Design a 15,000 rpm centrifuge rotor for 24 tubes, 10.8 mm in diameter, about 39 mm long under hinged caps that need 11 mm beside the tube's axis. All must see equal force, at least 19,000 g at the tip.

Heights are from the large end of the motor's cone, which narrows from 17 mm at 0 to 10.5 mm at 11. Above it an M8 thread reaches 24. A 14 mm nut presses down with 2 kN on a seat at 14.

The cover's skirt has a 131.6 mm bore, ends at 23.1, and holds a 2 mm O-ring in a groove of 134.8 mm from 25 to 27.7. Its knob has an M20 × 1.5 male thread from 17.7 to 22.8, and above 25.3 a 23.9 mm neck with a 2 mm O-ring in a 20.5 mm groove, centred at 28.

The bowl's radius is 98 mm, its floor is at −20, and a collar of 43 mm radius reaches −5. Torque: 0.35 N m. Build: 3,000 yearly.

Equal force means one ring of pockets. They are 11.1 mm bores, 15 degrees apart, leaning 45 degrees and ending 85 mm from the axis, which gives 21,400 g. Their mouths open square into a conical face, with about 3.4 mm between them.

A 3 g tube presses outward with 0.003 × 0.075 × 1,571² = 555 N. With the rim at 137 m/s, this calls for aluminium 7075-T6, turned from bar, drilled on a tilted fixture and anodised. Burst strength is to be tested.

The outer flank and the underside run parallel to the bores and leave 2.2 mm of wall, so little idle mass spins. The rotor is 175 mm across, 10.5 mm from the bowl's side. A flat foot ring gives room for balancing by spot-drilling.

The cone drives by friction, so the rotor seats at any angle. The hub has an inside M20 × 1.5 thread and a 24 mm sealing bore above it. Rim and bore squeeze their O-rings 12%, and both have lead-in chamfers.

The part in CadQuery (millimetres):

```python
"""Rotor, with z = 0 on its lowest face, 10 mm below the large end of the motor's cone. After anodising it is balanced to G2.5, by spot-drilling the flat of its foot; the spots are not drawn"""

import math
import cadquery as cq

ROTOR_R = 87.5
ROTOR_H = 41
POCKETS, POCKET_D, POCKET_L, POCKET_LEAN, POCKET_MOUTH = 24, 11.1, 36, 45, (55.5, 32.5)  # for 1.5 and 2 mL tubes of 10.8 mm
WEB, TROUGH_R, TROUGH_ROUND, HUB_R = (10, 19), 49.5, 3, 15
RIM_R, RIM_IN, RIM_LEAD, SHOULDER = 65.65, 63.5, (0.9, 2.5), (68.5, 33)  # a tube's hinge has 11 mm beside the pocket's axis
FOOT_R, FOOT_ROUND, FLANK_Z = 77, 3, 11.5
CONE, CONE_TOP, SHAFT_HOLE, NUT_SEAT = (17, 10.5), 21, 10, 24
CONE_END = WEB[0] + (CONE_TOP - WEB[0]) * (CONE[0] - SHAFT_HOLE) / (CONE[0] - CONE[1])
HUB_THREAD = 20
HUB_BORE = 24
HUB_BORE_Z = 34
HUB_RELIEF = (20.4, 27)
HUB_LEAD = (0.75, 2)


def turned(points):
    """A body of revolution about z from its (r, z) outline."""
    return cq.Workplane("XZ").polyline(points).close().revolve(360, (0, 0, 0), (0, 1, 0))


(mr, mz), (sr, sz), (under, floor), (relief, relief_z) = POCKET_MOUTH, SHOULDER, WEB, HUB_RELIEF
rotor = turned([
    (CONE[0] / 2, under), (FOOT_R - under, under), (FOOT_R, 0), (ROTOR_R, 0), (ROTOR_R, FLANK_Z),  # underside without a boss
    (sr, FLANK_Z + ROTOR_R - sr), (sr, sz), (RIM_R, sz), (RIM_R, ROTOR_H - RIM_LEAD[1]), (RIM_R - RIM_LEAD[0], ROTOR_H),
    (RIM_IN, ROTOR_H), (RIM_IN, mz + RIM_IN - mr), (TROUGH_R, mz + TROUGH_R - mr), (TROUGH_R, floor), (HUB_R, floor), (HUB_R, ROTOR_H),
    (HUB_BORE / 2 + HUB_LEAD[0], ROTOR_H), (HUB_BORE / 2, ROTOR_H - HUB_LEAD[1]), (HUB_BORE / 2, HUB_BORE_Z), (HUB_THREAD / 2, HUB_BORE_Z), (HUB_THREAD / 2, relief_z),
    (relief / 2, relief_z), (relief / 2, NUT_SEAT), (SHAFT_HOLE / 2, NUT_SEAT), (SHAFT_HOLE / 2, CONE_END)])
rotor = rotor.edges(cq.selectors.RadiusNthSelector(-1)).fillet(FOOT_ROUND)
rotor = (
    rotor.edges()
    .filter(lambda e: e.geomType() == "CIRCLE" and abs(e.Center().z - floor) < 0.01)
    .fillet(TROUGH_ROUND)
)

r = POCKET_D / 2
pocket = (
    turned([(0, 2), (r, 2), (r, -POCKET_L), (0, -POCKET_L - r * math.tan(math.radians(31)))])
    .rotate((0, 0, 0), (0, 1, 0), -POCKET_LEAN)
    .translate((mr, 0, mz))
)
for k in range(POCKETS):
    rotor = rotor.cut(pocket.rotate((0, 0, 0), (0, 0, 1), 360 / POCKETS * k))

result = rotor
```
